- Datum: joint with the motor frame, z = 0, rear positive. The part closes the frame and holds the shaft's rear bearing.
- Frame: 80 mm square, its corners cut back to 26 mm from the middle lines for the motor's mounting bolts; 76 mm bore, 73 x 1.5 O-ring, M4 screws at (-22, 35.5) and quarter turns. Resin fills it up to z = -4.2, give or take 0.3, outside a 42 mm bore.
- Bearing 35 x 11 from z = -8.2 to 2.8. It carries 256 N, and its outer ring must slide but not creep round. A 34.5 mm wave washer behind it needs 1.7 mm of room and pushes with 90 N.
- Encoder, on a face at z = 4: a 22 mm neck reaches in to z = 3.7, and a spring ring of 40.6 mm bore lies round the middle. M2.5 screws at (0, ±32).
- Encoder cover: M2.5 screws at (22, 35.5) and quarter turns.
- Earth tab at z = 0, at (-8, 26.2), with an M3 screw from behind.
- 50,000 a year.

A380 die casting gives web, boss and ribs in one shot. Lathe cuts then make spigot and bearing bore true.

Bearing and washer together reach z = 4.5, past the 4 mm plate. The middle therefore bulges into a 39 mm cap, which leaves 2.2 mm behind the washer and 0.8 mm inside the spring ring. A 24 mm hole clears the encoder's neck by 1 mm all round.

The bore is 35.02 mm, so the ring slides. A groove at the middle of its width takes a 35 x 1.5 O-ring, squeezed 17 %, which stops creep. The boss is 40 mm at its tip and passes inside the resin with 0.8 mm to spare.

The spigot is only 3.7 mm long, so it ends 0.5 mm above the resin's nominal level and 0.2 mm above its highest. The web is 3 mm thick, with six radial ribs. The earth tab gets a faced boss at z = 0.

The model, in build123d:

```python
"""Rear bracket."""

import functools
import math
from build123d import *

SIDE = 80
HALF = SIDE / 2
FLUTE_WALL, FLUTE_R, LIP_R = 26, 8, 4  # the four flutes make room for the mounting bolts
LOBE_ALONG, LOBE_OUT = 22, 35.5  # the screw ports in the lobes beside each flute
CAST_DRAFT = 1
CORE_DRAFT = 3
STOCK = 0.5  # on the machined faces of the die castings
LEAD_IN, EDGE_BREAK = 0.4, 0.3
M3_CLEAR = 3.4
FLANGE_T = 9.5
TIE_HOLE_D = 4.5
SPIGOT_D, SPIGOT_BORE_D, SPIGOT_L = 75.97, 70, 4
GROOVE_D = 73.7
GROOVE_W = 2.1
GROOVE_FROM = 0.6
RIB_T = 2.5
REAR_BEARING, REAR_BEARING_Z = (15, 35, 11), 73.5  # 6202, slides
WAVE_Z = REAR_BEARING_Z + REAR_BEARING[2]
WAVE_ROOM = 1.7
FRAME_L = 72.2
FRAME_END = FLANGE_T + FRAME_L
BORE_D = 76
BRACKET_T = 4
BRACKET_WEB, REAR_BOSS_D, REAR_BOSS_L, SLIDING_FIT = 3, 40, 8, 0.02
CAP_D, CAP_H, TAIL_HOLE_D = 39, 2.7, 24  # the back of the bearing's pocket
CREEP_GROOVE_D, CREEP_GROOVE_W = 37.5, 2  # O-ring 35 x 1.5, squeezed 17 %, keeps the sliding outer ring from creeping round
REAR_SPIGOT_L = 3.7  # ends clear of the resin's poured level
SCREW_BOSS_D, SCREW_BOSS_H = 6.5, 1
EARTH_PLACE = (-8, 26.2)
FOOT_R = 32


def polar(radius, angle):
    return radius * math.cos(math.radians(angle)), radius * math.sin(math.radians(angle))


def turned(point, angle):
    """A point or a corner (x, y, radius), turned about the axis."""
    c, s = polar(1, angle)
    return (point[0] * c - point[1] * s, point[0] * s + point[1] * c, *point[2:])


def all_round(*sides):
    """Four sides, each given as if it were the top one, joined anticlockwise. One side stands for all four."""
    return [turned(point, 90 * k) for k in range(4) for point in sides[k % len(sides)]]


def slope(angle, length=1):
    return length * math.tan(math.radians(angle))


def inset(corners, by):
    """The corners (x, y, radius) of an anticlockwise outline, moved inward."""
    moved = []
    for before, (x, y, radius), after in zip(corners[-1:] + corners, corners, corners[1:] + corners[:1]):
        a, b = Vector(x - before[0], y - before[1]).normalized(), Vector(after[0] - x, after[1] - y).normalized()
        shift = Vector(-a.Y - b.Y, a.X + b.X) * (by / (1 + a.dot(b)))
        moved.append((x + shift.X, y + shift.Y, radius and max(radius - math.copysign(1, a.cross(b).Z) * by, 0.3)))
    return moved


def outline(corners):
    """A face through corners (x, y, radius): straight runs and tangent arcs."""
    bends = []
    for before, (x, y, radius), after in zip(corners[-1:] + corners, corners, corners[1:] + corners[:1]):
        corner = Vector(x, y)
        a, b = (Vector(before[:2]) - corner).normalized(), (Vector(after[:2]) - corner).normalized()
        half = math.radians(a.get_angle(b)) / 2
        run, bulge = radius / math.tan(half), radius / math.sin(half) - radius
        bends.append((corner + a * run, corner + (a + b).normalized() * bulge, corner + b * run) if radius else (corner,))
    edges = [Edge.make_three_point_arc(*bend) for bend in bends if len(bend) == 3]
    edges += [Edge.make_line(bend[-1], following[0]) for bend, following in zip(bends, bends[1:] + bends[:1])]
    face = Face(Wire(edges))
    return face if face.normal_at().Z > 0 else -face


def box_corners(x0, x1, y0, y1, radius=0):
    return [(x1, y0, radius), (x1, y1, radius), (x0, y1, radius), (x0, y0, radius)]


def drafted(corners, start, end, draft, datum=None):
    """A prism from start to end that narrows by draft on its way; the corners hold at datum, or else at start."""
    lean = slope(draft) * math.copysign(1, end - start)
    with BuildPart() as prism:
        loft([Pos(0, 0, z) * outline(inset(corners, (z - (start if datum is None else datum)) * lean)) for z in (start, end)], ruled=True)
    return prism.part


def round_body(*profile):
    """A body of revolution through the points (diameter, z)."""
    with BuildPart() as body:
        with BuildSketch(Plane.XZ):
            Polygon(*[(d / 2, z) for d, z in profile], align=None)
        revolve(axis=Axis.Z)
    return body.part


def pin(d, start, end, draft=0):
    """A round pin from start to end that narrows by draft on its way."""
    return round_body((0, start), (d, start), (d - 2 * slope(draft, abs(end - start)), end), (0, end))


def ring(outer, bore, height):
    return round_body((bore, 0), (outer, 0), (outer, height), (bore, height))


FRAME_CORNERS = all_round([(FLUTE_WALL, HALF, LIP_R), (-FLUTE_WALL, HALF, LIP_R), (-FLUTE_WALL, FLUTE_WALL, FLUTE_R)])
TIE_PLACES = all_round([(-LOBE_ALONG, LOBE_OUT)])
EAR_PLACES = all_round([(LOBE_ALONG, LOBE_OUT)])
BASE_SCREW_PLACES = [(0, FOOT_R), (0, -FOOT_R)]


def spigot_profile(face, way, length=SPIGOT_L):
    """The spigot of an end shield with its O-ring groove, from the joint face to its tip."""
    steps = [(SPIGOT_D, 0), (SPIGOT_D, GROOVE_FROM), (GROOVE_D, GROOVE_FROM), (GROOVE_D, GROOVE_FROM + GROOVE_W), (SPIGOT_D, GROOVE_FROM + GROOVE_W),
             (SPIGOT_D, length - LEAD_IN), (SPIGOT_D - 2 * LEAD_IN, length)]
    return [(d, face + way * z) for d, z in steps]


def ribbed(room, bosses, rib_angles, floor, top):
    """A cored room less its bosses and its radial ribs, which stand on the floor."""
    with BuildPart() as core:
        add(room)
        for angle in rib_angles:
            add(drafted(box_corners(15, BORE_D / 2, -RIB_T / 2, RIB_T / 2), floor, top, CORE_DRAFT), rotation=(0, 0, angle), mode=Mode.SUBTRACT)
        for boss in bosses:
            add(boss, mode=Mode.SUBTRACT)
    return core.part


SWING_D = 120  # clears the bracket's corners


@functools.cache
def bracket_casting():
    """The rear bracket as it leaves the die, which parts at the front of its rim; z = 0 is the frame's end."""
    tip, nose, back = -REAR_SPIGOT_L - STOCK, -REAR_BOSS_L - STOCK, BRACKET_T + CAP_H + STOCK
    floor, seat, bore = BRACKET_T - BRACKET_WEB, WAVE_Z + WAVE_ROOM - FRAME_END, REAR_BEARING[1] - 2 * STOCK
    room = round_body((REAR_BOSS_D + 2.8, floor), (SPIGOT_BORE_D - 2.6, floor), (SPIGOT_BORE_D - 0.6, floor - 1), (SPIGOT_BORE_D, tip), (SPIGOT_BORE_D, nose - 1),
                      (REAR_BOSS_D, nose - 1), (REAR_BOSS_D, nose), (REAR_BOSS_D + 0.8, floor - 1))
    bosses = [Pos(place) * pin(SCREW_BOSS_D + 0.4, floor + 1, -SCREW_BOSS_H, CORE_DRAFT) for place in BASE_SCREW_PLACES]
    bosses.append(Pos(EARTH_PLACE) * pin(SCREW_BOSS_D + 0.4, floor + 1, -STOCK, CORE_DRAFT))
    with BuildPart() as casting:
        add(drafted(FRAME_CORNERS, -STOCK, BRACKET_T + STOCK, CAST_DRAFT))
        add(pin(SPIGOT_D + 3 * STOCK, 0, tip, CORE_DRAFT))
        add(pin(REAR_BOSS_D + 6, 0, nose))
        add(pin(CAP_D + 3 * STOCK, BRACKET_T, back, CORE_DRAFT))
        add(ribbed(room, bosses, range(0, 360, 60), floor + 1, floor - 1.5), mode=Mode.SUBTRACT)
        add(round_body((0, nose), (bore, nose), (bore - 0.8, seat - STOCK), (TAIL_HOLE_D - 2 * STOCK, seat - STOCK), (TAIL_HOLE_D - 2 * STOCK - 0.5, back), (0, back)), mode=Mode.SUBTRACT)
    return casting.part


BRACKET_BORE = [(REAR_BEARING[1] + SLIDING_FIT + 2 * LEAD_IN, -REAR_BOSS_L), (REAR_BEARING[1] + SLIDING_FIT, LEAD_IN - REAR_BOSS_L),
                (REAR_BEARING[1] + SLIDING_FIT, WAVE_Z + WAVE_ROOM - FRAME_END), (TAIL_HOLE_D, WAVE_Z + WAVE_ROOM - FRAME_END), (TAIL_HOLE_D, BRACKET_T + CAP_H)]
BRACKET_BACK = [(CAP_D - 2 * LEAD_IN, BRACKET_T + CAP_H), (CAP_D, BRACKET_T + CAP_H - LEAD_IN), (CAP_D, BRACKET_T)]
CREEP_Z = REAR_BEARING_Z + REAR_BEARING[2] / 2

with BuildPart() as bracket:
    add(bracket_casting())
    add(round_body(*BRACKET_BACK, (SWING_D, BRACKET_T), (SWING_D, 0), *spigot_profile(0, -1, REAR_SPIGOT_L), (SPIGOT_BORE_D - 4, -REAR_SPIGOT_L), (SPIGOT_BORE_D - 4, -REAR_BOSS_L), *BRACKET_BORE), mode=Mode.INTERSECT)
    with Locations((0, 0, CREEP_Z - FRAME_END - CREEP_GROOVE_W / 2)):
        add(ring(CREEP_GROOVE_D, TAIL_HOLE_D, CREEP_GROOVE_W), mode=Mode.SUBTRACT)
    with Locations(EARTH_PLACE):  # faced for the earth tab
        add(pin(SCREW_BOSS_D + 1, 0, -1), mode=Mode.SUBTRACT)
    for places, d in ((TIE_PLACES, TIE_HOLE_D), (EAR_PLACES + BASE_SCREW_PLACES, 2.5), ([EARTH_PLACE], M3_CLEAR)):
        with Locations(*places):
            add(pin(d, -REAR_SPIGOT_L, BRACKET_T), mode=Mode.SUBTRACT)
    chamfer(bracket.faces().filter_by_position(Axis.Z, BRACKET_T, BRACKET_T).sort_by(SortBy.AREA)[-1].outer_wire().edges(), EDGE_BREAK)

result = bracket.part
```
